- Holds the gearmotor that tips a robot's tray, with two switches and an end stop for its crank.
- Datum: the output axis at the motor's flange face; x toward the motor, y across, z up.
- Gearmotor: 57 mm square flange, pilot 38.1 x 2 mm, M5 holes on a 47.14 mm square, 1.3 kg, 15 N m peak.
- Base plate: top at z −45.2, M5 threads at x 16 and 40, y ±44.
- Switches: M8 x 1 bodies at y ±44, z 0, pointing to −x. Their gap to the crank must be adjustable.
- Stop: M6 shoulder screw at y 37.5, z 13.1.
- Room: the crank turns beyond x −8.5.
- Worst pull: 380 N upward at x −30.5, when someone lifts the robot by its tray.
- 150 a year, indoors.

An L of 3 mm steel does this with one bend. The foot runs back under the motor, so nothing stands in the crank's way. At 116 mm wide, it puts the foot's screws outside the motor's body, where a driver reaches them from above before the switches go in.

The upward pull sizes it. At the first row of foot screws the lever is 30.5 + 16 = 46.5 mm, and two holes leave 105 mm of width: 380 x 46.5 / (105 x 9 / 6) = 112 MPa, about half the yield of S235.

The bore is 38.4 mm for the pilot, and the motor's screws go into pressed-in nuts. The switch holes are tapped M8 x 1, which gives three full pitches in 3 mm. Each switch screws in to its gap, and one nut then locks it. The stop's M6 thread is locked in the same way.

The bracket is laser cut, bent, tapped in a jig and zinc plated.

The part in build123d (millimetres):

```python
"""Tilt bracket. Its origin is on the base plate's top, 45.2 mm below the output axis."""

from math import asin, cos, degrees, radians, sin, sqrt
from build123d import *

sind = lambda a: sin(radians(a))
cosd = lambda a: cos(radians(a))
X, Y, Z = Vector(1, 0, 0), Vector(0, 1, 0), Vector(0, 0, 1)
BOTH = (-1, 1)
CLEAR = {3: 3.2, 4: 4.5, 5: 5.5, 6: 6.6}
CLINCH = {4: (5.4, 7.9, 2), 5: (6.4, 8.7, 2), 6: (8.7, 11, 4)}  # self-clinching nuts: shank, body, height
BOLT_HEAD = 13
TRAY_Z, REST_LEAN, TRAY_T = 257.5, 1.5, 4  # at rest the floor falls toward the closed side
TRAY_AT = Location((0, 0, TRAY_Z), (REST_LEAN, 0, 0))
FLANGE_HOLES = 47.14
PILOT_D = 38.1
OUTPUT_SHOULDER = 3.5
FLANGE_SPOTS = [(a * FLANGE_HOLES / 2, b * FLANGE_HOLES / 2) for a in BOTH for b in BOTH]
BASE_Z = 86
BASE_T = 5
BASE_TOP = BASE_Z + BASE_T
CRADLE_T = 3
HINGE_Y = 175
LEVER = 105
THROW = 38
ROD_L = 140
PARK = 5  # the crank parks so far past its lower dead centre, against a stop, and locks the tray down
CLEVIS_H = 20
BALL_W = 8
CRANK_T = 12
CRANK_PAD = 6
CRANK_SPACER = 5
FLAG_W = 10
SENSOR_R = 44
STOP_R = 38
BRACKET_T = 3
BRACKET_W = 116
BRACKET_FOOT = 50
BRACKET_TOP = 34
BRACKET_SCREWS = [(x, way * SENSOR_R) for x in (16, 40) for way in BOTH]
CRADLE_AT = TRAY_AT * Pos(0, 0, -TRAY_T)
HINGE, ROD_TOP = ((CRADLE_AT * Pos(0, y, -CRADLE_T - CLEVIS_H)).position for y in (HINGE_Y, HINGE_Y - LEVER))
TILT = 2 * degrees(asin(THROW / LEVER))
PUSH_LEAN = TILT / 2 - REST_LEAN  # the rod lies on this line at both dead centres
PUSH, PARKED = (Vector(0, sind(lean), cosd(lean)) for lean in (PUSH_LEAN, PUSH_LEAN - PARK))
CRANK_AXIS = ROD_TOP - PUSH * (sqrt(ROD_L ** 2 - (THROW * sind(PARK)) ** 2) - THROW * cosd(PARK))
CRANK_STOP = tuple((Rot(0, 0, PARK / 2) * Pos(STOP_R, (FLAG_W + BOLT_HEAD) / 2)).position)[:2]  # y and z from the crank's axis
CRANK_X = BALL_W / 2 + CRANK_PAD + CRANK_T
TILT_MOTOR = CRANK_AXIS + X * (CRANK_X + CRANK_SPACER + OUTPUT_SHOULDER)
BRACKET_HIGH = TILT_MOTOR.Z - BASE_TOP


def bent(plane, t, r, *middle):
    """The section of a bent sheet of thickness t and inner radius r, through the corners of its middle line."""
    points = [Vector(p) for p in middle]
    ways = [(b - a).normalized() for a, b in zip(points, points[1:])]
    out = [Z.cross(a + b) / (1 + a.dot(b)) * t / 2 for a, b in zip(ways[:1] + ways, ways + ways[-1:])]
    with BuildSketch(plane) as s:
        Polygon(*[p - o for p, o in zip(points, out)], *[p + o for p, o in zip(points, out)][::-1], align=None)
        for p, o, a, b in zip(points[1:], out[1:], ways, ways[1:]):
            for side in BOTH:
                fillet(s.vertices().sort_by_distance(p + o * side)[0], r if a.cross(b).Z * side > 0 else r + t)
    return s.sketch


def holes(plane, *groups):
    """Round holes on plane; each group is (diameter, spots)."""
    with BuildSketch(plane) as s:
        for d, spots in groups:
            with Locations(spots):
                Circle(d / 2)
    return s.sketch


half = BRACKET_T / 2
with BuildPart() as p:
    extrude(bent(Plane.XZ, BRACKET_T, BRACKET_T, (BRACKET_FOOT, half), (-half, half), (-half, BRACKET_HIGH + BRACKET_TOP)), BRACKET_W / 2, both=True)
    chamfer(p.edges().filter_by(Axis.X).group_by(Axis.Z)[-1], 22)
    fillet(p.edges().filter_by(Axis.Z).group_by(Axis.X)[-1], 6)
    extrude(holes(Plane.XY, (CLEAR[5], BRACKET_SCREWS)), BRACKET_T, mode=Mode.SUBTRACT)
    face = Plane((0, 0, BRACKET_HIGH), x_dir=Y, z_dir=X)
    # Tapped M8 x 1 for the two switches and M6 for the crank stop: each screws into the bracket, and its nut locks it from the motor's side
    extrude(holes(face, (PILOT_D + 0.3, [(0, 0)]), (CLINCH[5][0], FLANGE_SPOTS), (8, [(way * SENSOR_R, 0) for way in BOTH]), (6, [CRANK_STOP])), -BRACKET_T, mode=Mode.SUBTRACT)

result = p.part
```
